Between a hotplate at up to 250 °C and the painted steel case below it, we want one more barrier to radiant heat. It hangs level in the gap, with 6.5 mm of air above and below.

Take the hotplate's axis as datum. Three M3 posts at radius 60 mm (-90, 30 and 150°) pass through; on each, 5 mm spacer tubes bear on both faces. A 10 mm ceramic bush with the heater's leads passes at (0, 46); its 18 mm collar lies under the part, 0.3 mm clear of it. The stirring rotor, 46 mm across, has to enter through the middle during assembly.

The plate's rim above is 140 mm across, and spilt liquid drips from it. The spacers also pass the weight of the plate and its vessel, up to 40 N, through the part. We need 3,000 a year.

A plain disc does this job. It is 0.8 mm stainless 304, which stands the heat and the occasional splash, laser cut, brushed to break its edges, and left bright. Blackened, its emissivity would be about 0.85, against about 0.25 for bright 304, so it would take up and give off some three times as much radiant heat.

At 132 mm it covers all but the outer 4 mm of the plate, and drips from the rim fall past it. A 138 mm disc would end only 1 mm inside the rim: a drop is about 5 mm wide, so it would reach up to 2 mm in over the edge, and some of it would stay on top. The 132 mm disc clears the drops by about 1 mm and still leaves 4.2 mm of metal outside the post holes. The 52 mm hole in the middle lets the 46 mm rotor through with 3 mm to spare all round.

The post holes are 3.6 mm. That passes an M3 post and still leaves a land 0.7 mm wide under each 5 mm spacer, which is enough: even 40 N on one post adds only about 4 MPa to the clamping. The bush gets an 11 mm hole, 0.5 mm clear all round, and its collar lies 0.3 mm below, so a disc that is flat to 0.3 mm there never presses on the ceramic. No bends or separate fixings are needed, because the spacers hold it.

The part in OpenSCAD (millimetres):

```openscad
// Heat shield.

$fn = 96;

THIN = 0.8;
POST_R = 60;
POST_ANGLES = [-90, 30, 150];
POSTS = [for (a = POST_ANGLES) POST_R * [cos(a), sin(a)]];
POST_HOLE = 3.6;
SHIELD_D = 132;  // drops from the plate's 140 mm rim fall past it
ROTOR_POCKET = 52;
LEAD_AT = [0, 46];
BUSH_HOLE = 11;

linear_extrude(THIN)
    difference() {
        circle(d = SHIELD_D, $fn = 240);
        circle(d = ROTOR_POCKET);
        for (p = POSTS)
            translate(p) circle(d = POST_HOLE);
        translate(LEAD_AT) circle(d = BUSH_HOLE);
    }
```
